- Needed: 60 a year, one per camera head.
- Holds the stepper motor that turns the head through a toothed belt, and lets the belt be tensioned.
- Datum: the motor's shaft. The pan axis lies 50.3 mm away, along +x.
- Motor: NEMA 14, 35 mm square, pilot 22 mm, M3 threads at (±13, ±13). It hangs below; shaft and belt are above.
- Two printed nylon posts, 10 mm across, come down at (0, ±34). The plate is fixed to them from below.
- The distance to the pan axis must adjust by 2 mm each way.
- Belt pull: 0.18 N m on a pulley of 6.35 mm pitch radius, so 28 N, plus tension.
- Room: a round wall 82 mm from the pan axis, and another plate that begins 29 mm from the datum along +x.
- Dry, inside the head.

Tensioning decides the shape. The motor is fixed to its own flat plate, and the whole plate slides. Slots at (0, ±34) are 3.8 mm wide and give 2 mm each way along the line to the pan axis. Once the belt is tight, two screws from below clamp the plate to the posts.

It is laser-cut from 3.04 mm 5052-H32 and deburred, with no second operation: the 22.3 mm pilot hole and the four 3.4 mm holes come off the laser accurately enough for a motor that is adjusted anyway.

The outline is 38 mm wide at the motor and narrows to 18 at the ends, 82 mm apart. Its corners then stay within 74 mm of the pan axis even with the motor slid fully out, inside the 82 mm wall. Toward the other plate, 8 mm remain with the motor slid fully in.

The part in FreeCAD (millimetres):

```python
"""Pan plate."""

import FreeCAD as App
import Part
from FreeCAD import Vector

PLATE = 3.04
BELT_SLOT = 2
MOTOR_POST_Y = 34


def four(x, y):
    return [(x, y), (-x, y), (-x, -y), (x, -y)]


def two(x, y=0):
    return [(x, y), (-x, -y)]


def both_ways(half):
    """A closed outline from its half on +y."""
    return half + [(x, -y) for x, y in reversed(half) if y]


def pad(points, depth, radius):
    corners = [Vector(x, y, 0) for x, y in points]
    face = Part.Face(Part.makePolygon(corners + corners[:1]))
    solid = face.extrude(Vector(0, 0, depth))
    upright = [e for e in solid.Edges if abs(e.CenterOfMass.z - depth / 2) < 1e-4]
    return solid.makeFillet(radius, upright)


def pierce(shape, points, d, thickness):
    """Holes through a plate that lies on z = 0."""
    return shape.cut([Part.makeCylinder(d / 2, thickness, Vector(x, y, 0)) for x, y in points])


def slots(shape, points, d, thickness, travel):
    r = d / 2
    h = travel / 2
    outline = Part.Wire([
        Part.LineSegment(Vector(-h, -r, 0), Vector(h, -r, 0)).toShape(),
        Part.Arc(Vector(h, -r, 0), Vector(h + r, 0, 0), Vector(h, r, 0)).toShape(),
        Part.LineSegment(Vector(h, r, 0), Vector(-h, r, 0)).toShape(),
        Part.Arc(Vector(-h, r, 0), Vector(-h - r, 0, 0), Vector(-h, -r, 0)).toShape(),
    ])
    slot = Part.Face(outline).extrude(Vector(0, 0, thickness))
    return shape.cut([slot.translated(Vector(x, y, 0)) for x, y in points])


plate = pad(both_ways([(19, 19), (9, MOTOR_POST_Y + 7), (-9, MOTOR_POST_Y + 7), (-19, 19)]), PLATE, radius=4)
plate = pierce(plate, [(0, 0)], 22.3, PLATE)  # NEMA 14
plate = pierce(plate, four(13, 13), 3.4, PLATE)
plate = slots(plate, two(0, MOTOR_POST_Y), 3.8, PLATE, 2 * BELT_SLOT)

result = plate
Part.show(result)
```
